Two sheet-steel hoods of a machine housing are screwed together end to end, and dripping water must not get in at the joint. y runs across from the middle, z up from the floor.

- Each hood ends in a flat steel frame, 30 mm wide, along both sides and the top. Outside: y = ±198.5, up to z = 1,045.5, upper corners 18.5 mm. There is no frame along the bottom, where both hoods stand on a deck at z = 110 with flanges 1.5 mm thick, folded inward; the frames begin on these, at z = 111.5.
- The frames are drawn to 2 mm apart by twelve M5 screws: y = ±183.5 at z = 220, 400, 560, 770 and 960, and y = ±150 at z = 1,030.5. Each hood's sheet reaches 1 mm past its frame; where the two sheets meet, they set this gap.
- Thin frames, screws up to 300 mm apart.
- The second hood is lowered beside the first and then pushed against it.
- IP32, indoors; 200 a year.

With screws up to 300 mm apart on thin frames, a hard rubber would push the sheet open between them. Soft foam doesn't: I take it 3 mm thick, and the 2 mm gap squeezes it by a third, enough to follow a wavy frame.

The shape is an arch, open at the bottom like the frames. Its strip is 26 mm wide and lies 2 mm inside the frame's edges, so that the squeezed foam has room to spread. The screws pass through 6.4 mm holes on the strip's middle line, with almost 10 mm of foam on each side.

It is stuck to one frame before the hoods meet, because nobody can hold an arch more than 900 mm high in place while a hood comes down beside it. Laser cutting makes it in one piece, with no joint at the upper corners, where water would collect.

Only the feet go without the 2 mm margin. With it the foam would end at z = 113.5, 2 mm above the hoods' flanges, and water that runs down the seam could creep in under it. So both legs run down to z = 111.5 and stand on the flanges. The arch is stuck on from its feet upward, so that an error in its length goes into the margin at the top.

The part in build123d (millimetres):

```python
"""Seam gasket, drawn flat: x is the housing's y, y is its height z above the floor, and z is the foam's thickness."""

from dataclasses import dataclass
from build123d import *

BASE_H = 110
HOUSING_W = 400
HOUSING_TOP = 1047
HOUSING_EDGE = 20
SHEET_T = 1.5
FRAME_W = 30
FRAME_SCREW_Z = (220, 400, 560, 770, 960)
FRAME_SCREW_Y = 150
FOAM_T = 3
METRIC = {3: (0.5, 3.4, 5.5, 6.5, 2.5), 4: (0.7, 4.5, 7, 7.6, 3), 5: (0.8, 5.5, 8.5, 10, 4), 6: (1, 6.6, 10, 11, 5), 8: (1.25, 9, 13, 14, 6),
          10: (1.5, 11, 16, 18, 8), 12: (1.75, 13.5, 18, 20, 10), 16: (2, 17.5, 24, 26, 14), 22: (1.5, 24, 33, 36, 17)}


def half_section(points):
    """(radius, z) corners from (diameter, z) or (diameter, z, chamfer)."""
    corners, out = [Vector(p[0] / 2, p[1]) for p in points], []
    for k, (p, corner) in enumerate(zip(points, corners)):
        neighbours = (corners[k - 1], corners[(k + 1) % len(corners)])
        out += [corner + (n - corner).normalized() * p[2] for n in neighbours] if len(p) > 2 else [corner]
    return [(round(v.X, 4), round(v.Y, 4)) for v in out]


def turn(points, mode=Mode.ADD, on=Plane.XY):
    """Revolves a half section about the normal of a plane."""
    with BuildSketch(Plane(on.origin, x_dir=on.x_dir, z_dir=-on.y_dir)) as section_sketch:
        Polygon(*half_section(points), align=None)
    return revolve(section_sketch.sketch, Axis(on.origin, on.z_dir), mode=mode)


def top(z):
    return Plane.XY.offset(z)


@dataclass
class Holes:
    """Like holes that go into a face. kind: drill, ream or tap; seat: a counterbore's diameter and depth, which begins `over` above the face."""
    face: Plane
    spots: list
    d: float
    depth: float
    kind: str = "drill"
    blind: bool = False
    seat: tuple = None
    over: float = 0
    sink: float = 0

    @property
    def core(self):
        return round(self.d - METRIC[self.d][0], 2) if self.kind == "tap" else self.d

    @property
    def core_depth(self):
        return self.depth + 2 * METRIC[self.d][0] if self.kind == "tap" else self.depth

    def places(self, lift=0):
        """Where a screw's head bears."""
        return [self.face.location * Pos(x, y, lift - (self.seat[1] if self.seat else 0)) for x, y in self.spots]

    def threads(self):
        ends = lambda x, y: [list(self.face.from_local_coords((x, y, z))) for z in (0, -self.depth)]
        return [{"male": False, "d": self.d, "pitch": METRIC[self.d][0], **dict(zip(("from", "to"), ends(x, y)))} for x, y in self.spots]


def drill(*sets):
    """Cuts sets of holes in the part that is being built."""
    for h in sets:
        mouth = [(h.seat[0], h.over), (h.seat[0], -h.seat[1]), (h.d, -h.seat[1])] if h.seat else [(h.d, h.over)]
        if h.sink:
            mouth = [(h.sink, 1), (h.sink, 0), (h.d, (h.d - h.sink) / 2)]
        foot = [(0, -h.depth)]
        if h.blind:
            foot = [(h.core, -h.depth), (h.core, -h.core_depth)] if h.kind == "tap" else []
            foot += [(0, -h.core_depth - 0.18 * h.core)]
        with BuildPart() as cutter:
            turn([(0, mouth[0][1]), *mouth, (h.d, -h.depth), *foot])
        with Locations(h.face), Locations(*h.spots):
            add(cutter.part, mode=Mode.SUBTRACT)


SIDE_Y = HOUSING_W / 2
FRAME_SPOTS = [(side * y, z) for side in (-1, 1) for y, z in [*((SIDE_Y - SHEET_T - FRAME_W / 2, z) for z in FRAME_SCREW_Z), (FRAME_SCREW_Y, HOUSING_TOP - SHEET_T - FRAME_W / 2)]]


def hood_section(inset=0):
    """The room inside a hood, less a margin at its sides and top; it stands on the hood's flanges."""
    with BuildSketch() as outline:
        with Locations((0, BASE_H + SHEET_T)):
            Rectangle(HOUSING_W - 2 * (SHEET_T + inset), HOUSING_TOP - BASE_H - 2 * SHEET_T - inset, align=(Align.CENTER, Align.MIN))
        fillet(outline.vertices().group_by(Axis.Y)[-1], HOUSING_EDGE - SHEET_T - inset)
        fillet(outline.vertices().group_by(Axis.Y)[0], 2)
    return outline.sketch


t = FOAM_T
inset = 2

with BuildPart() as arch:
    with BuildSketch():
        add(hood_section(inset))
        RectangleRounded(HOUSING_W - 2 * (SHEET_T + FRAME_W - inset), 2 * (HOUSING_TOP - SHEET_T - FRAME_W + inset), 10, mode=Mode.SUBTRACT)
    extrude(amount=t)
    drill(Holes(top(t), FRAME_SPOTS, 6.4, t))

result = arch.part
```
